A faucet's spout turns on this upright pivot, and the spray hose runs through it. Heights are from the body's top face.

- Body: M20 x 1 hole through its 10 mm thick top, into the hollow below.
- Spout: a tube with a 26.6 mm bore, lined with a plastic sleeve 50 mm long. The sleeve's bore widens from 22.7 mm at its foot to 23.75 mm at its top.
- Between 9 and 26 mm up, a tongue in the sleeve springs inward by 1.1 mm when the spout is fitted.
- The sleeve must turn freely without lifting off. The spout must stay at the angle where it is left.
- A 10 mm hose with a 10.6 mm ferrule slides through.
- Loads: 60 N down and 11.5 N·m bending.
- Damp, no water pressure. It is tightened from above, with a thread lock so that the turning spout can't unscrew it.
- Yearly need: 50,000.

Close fits on one axis make this a turned piece, in brass tube.

Two journals follow the sleeve's taper with 0.15 mm of play, one at each end of its length, where they resist tilting best. Between them a 20.4 mm waist leaves 1.25 mm or more for the tongue. A 26 mm head at 50.4 mm keeps the sleeve down and still enters the tube.

In the head a groove of 23.2 mm root diameter takes a 2 mm O-ring, squeezed 16% against the tube's bore; its friction holds the angle.

The 16 mm bore passes the ferrule and opens at the top. The weakest section is the thread relief, 18.6 mm outside: 11,500 / 286 mm³ = 40 MPa. A 4 mm slot across the head takes the driver.

CAD program (FreeCAD, mm):

```python
"""Post. Two journals for the sleeve, a waist for its tongue, and a head that keeps it down."""

from math import radians, tan
import FreeCAD as App
import Part
from FreeCAD import Vector

DRAFT = 0.6
SLOPE = tan(radians(DRAFT))
LEAD_IN, RELIEF, RELIEF_WIDTH = 0.7, 1.4, 2  # a fine thread's chamfer, and its relief off the diameter
POST_THREAD, POST_SCREWED, POST_BORE = 20, 10, 16                       # M20 x 1
SLEEVE_BORE = 22.7
SLEEVE_HEIGHT = 50
POST_NECK, POST_TOP, POST_HEAD_D, POST_SLOT, POST_SLOT_DEPTH = SLEEVE_HEIGHT + 0.4, SLEEVE_HEIGHT + 8.4, 26, 4, 2.5
JOURNAL, JOURNAL_PLAY, WAIST_START, WAIST_D = 5, 0.15, 8, 20.4
POST_GROOVE_Z, POST_GROOVE_WIDTH, POST_GROOVE_D = POST_NECK + 1.3, 2.65, 23.2
TUBE_D = 28.575


def revolved(*profile):
    """A solid of revolution about z from its half section: (radius, height)."""
    points = [Vector(r, 0, z) for r, z in profile]
    face = Part.Face(Part.makePolygon(points + points[:1]))
    return face.revolve(Vector(0, 0, 0), Vector(0, 0, 1), 360)


def stepped(*steps):
    """A round core about z through (diameter, height)."""
    return revolved((0, steps[0][1]), *[(d / 2, z) for d, z in steps], (0, steps[-1][1]))


def male_thread(d, shoulder, tip):
    """The steps of a thread, from the relief at its shoulder to the chamfer at its tip."""
    way = 1 if tip > shoulder else -1
    start = shoulder + way * RELIEF_WIDTH
    return [(d - RELIEF, shoulder), (d - RELIEF, start), (d, start), (d, tip - way * LEAD_IN), (d - 2 * LEAD_IN, tip)]


def washer(outside, inside, thickness):
    return Part.makeCylinder(outside / 2, thickness).cut(Part.makeCylinder(inside / 2, thickness))


def sleeve_bore(z):
    return SLEEVE_BORE + 2 * SLOPE * z


def journal(z):
    return sleeve_bore(z) - JOURNAL_PLAY, z


POST_WAIST = [journal(JOURNAL), (WAIST_D, WAIST_START), (WAIST_D, POST_NECK - WAIST_START), journal(POST_NECK - JOURNAL)]

post = stepped(journal(0), *POST_WAIST, journal(POST_NECK), (POST_HEAD_D, POST_NECK), (POST_HEAD_D, POST_TOP - 1.5), (POST_HEAD_D - 1, POST_TOP))
post = post.fuse(stepped(*male_thread(POST_THREAD, 0, -POST_SCREWED)))
post = post.cut(washer(TUBE_D, POST_GROOVE_D, POST_GROOVE_WIDTH).translated(Vector(0, 0, POST_GROOVE_Z)))
post = post.cut(stepped((POST_BORE + 1, -POST_SCREWED), (POST_BORE, 0.5 - POST_SCREWED), (POST_BORE, POST_TOP - 2), (POST_BORE + 4, POST_TOP)))
post = post.cut(Part.makeBox(TUBE_D, POST_SLOT, POST_SLOT_DEPTH, Vector(-TUBE_D / 2, -POST_SLOT / 2, POST_TOP - POST_SLOT_DEPTH)))

result = post.removeSplitter()
Part.show(result)
```
